The middle stage of a telescoping hand-truck leg. Heights are from the axle, handle shut; "inward" is toward the truck's middle.

1. Runs in a bush with a 24.4 x 16.4 mm bore, past stops 16.6 mm apart.
2. Its foot, at 27 mm, takes a 22.4 x 14.4 mm plug, held by a 2.5 mm cross pin through the flats at 32 mm, 5.4 mm outward of centre.
3. A 20 x 12 mm tube slides inside, with a 22.2 x 14.2 mm head that must stop when its top reaches 295 mm. That tube's 2.5 mm cross pin, 3.4 mm inward of centre, must miss the stops.
4. A 4.8 mm lock pin enters the inward edge at 53, 168 and 283 mm.
5. The mouth, at 357 mm, takes a bush with a latch 2.4 mm wide on each flat, 7.5 mm down.
6. Loads: 15 N m where it leaves the outer tube; 160 N on a lock hole.
7. Rain; 200,000 a year. The shop can punch strip, not press inside closed tube.

Everything here slides on something else, so the section follows from the gaps: 24 x 16 mm outside with a 0.7 mm wall gives a 22.6 x 14.6 mm bore, 0.2 mm clear of the head on each side. Painted mild steel is strong enough: 15,000 / 219 = 68 MPa in bending, and 160 / (4.8 x 0.7) = 48 MPa where the lock pin bears on a hole.

The stops are bridges pressed 1 mm inward from both flats. They leave 12.6 mm, so the 12 mm tube passes and the 14.2 mm head is caught. Each is 6 mm wide and set 1.2 mm outward of centre, which keeps it 0.35 mm clear of the passing cross pin.

Bridges and the 3.4 mm square latch windows are punched in flat strip, since the shop can't reach inside a tube. The strip is closed and welded with its seam away from the lock pin's track. The three 5.5 mm lock holes and the cross-pin hole are drilled afterwards.

The part in FreeCAD (millimetres):

```python
"""Middle tube."""

import FreeCAD as App
import Part
from FreeCAD import Vector

AXLE_D = 6
MIDDLE = (24, 16, 7)
TUBE_WALL = 0.7
BUMP_DOWN = 9
LANCE_H = 5
LOCK_HOLE = 5.5
HEAD = 12
SPIGOT = 26
DOWEL_X, DOWEL_UP, DOWEL_D = 2.4, 17, 2.5  # the foot's cross pin: outward from LOWER_X, up from LOWER_Z, and its diameter
LOWER_X = 3
LOWER_Z = AXLE_D / 2 + HEAD
UPPER_Z = LOWER_Z + SPIGOT + HEAD
PULL = 230
MIDDLE_ENDS = (LOWER_Z + HEAD, 357)
MIDDLE_LANCE = (1.2, UPPER_Z + HEAD + PULL, 6, 1)


def bar(size, z0, z1, inset=0):
    """A length of a rounded section, made smaller all round by inset."""
    w, h, r = size
    w, h = w - 2 * inset, h - 2 * inset
    box = Part.makeBox(w, h, z1 - z0, Vector(-w / 2, -h / 2, z0))
    upright = [e for e in box.Edges if abs(e.tangentAt(e.FirstParameter).z) > 0.9]
    return box.makeFillet(r - inset, upright)


MIDDLE_WINDOW = (MIDDLE_ENDS[1] - BUMP_DOWN, 3.4, 3.4)

tube = bar(MIDDLE, *MIDDLE_ENDS).cut(bar(MIDDLE, *MIDDLE_ENDS, TUBE_WALL))

dowel_hole = Part.makeCylinder(
    DOWEL_D / 2,
    2 * MIDDLE[0],
    Vector(LOWER_X + DOWEL_X, -MIDDLE[0], LOWER_Z + DOWEL_UP),
    Vector(0, 1, 0),
)
lock_holes = [
    Part.makeCylinder(LOCK_HOLE / 2, MIDDLE[0], Vector(0, 0, UPPER_Z + k * PULL / 2), Vector(-1, 0, 0))
    for k in range(3)
]
tube = tube.cut(dowel_hole)
for hole in lock_holes:
    tube = tube.cut(hole)

mid, width, height = MIDDLE_WINDOW
window = Part.makeBox(width, MIDDLE[1], height, Vector(-width / 2, -MIDDLE[1] / 2, mid - height / 2))
tube = tube.cut(window)

at, stop, width, depth = MIDDLE_LANCE
x, y = width / 2, MIDDLE[1] / 2
slot = Part.makeBox(width, MIDDLE[1], LANCE_H, Vector(at - x, -y, stop))
bridge = [(-x, y), (depth - x, y - depth), (x - depth, y - depth), (x, y)]
outline = [(u, v - TUBE_WALL) for u, v in bridge] + bridge[::-1]
points = [Vector(at + u, v, stop) for u, v in outline]
lance = Part.Face(Part.makePolygon(points + points[:1])).extrude(Vector(0, 0, LANCE_H))
tube = tube.cut(slot).fuse(lance).fuse(lance.mirror(Vector(0, 0, 0), Vector(0, 1, 0)))

result = tube.removeSplitter()
Part.show(result)
```
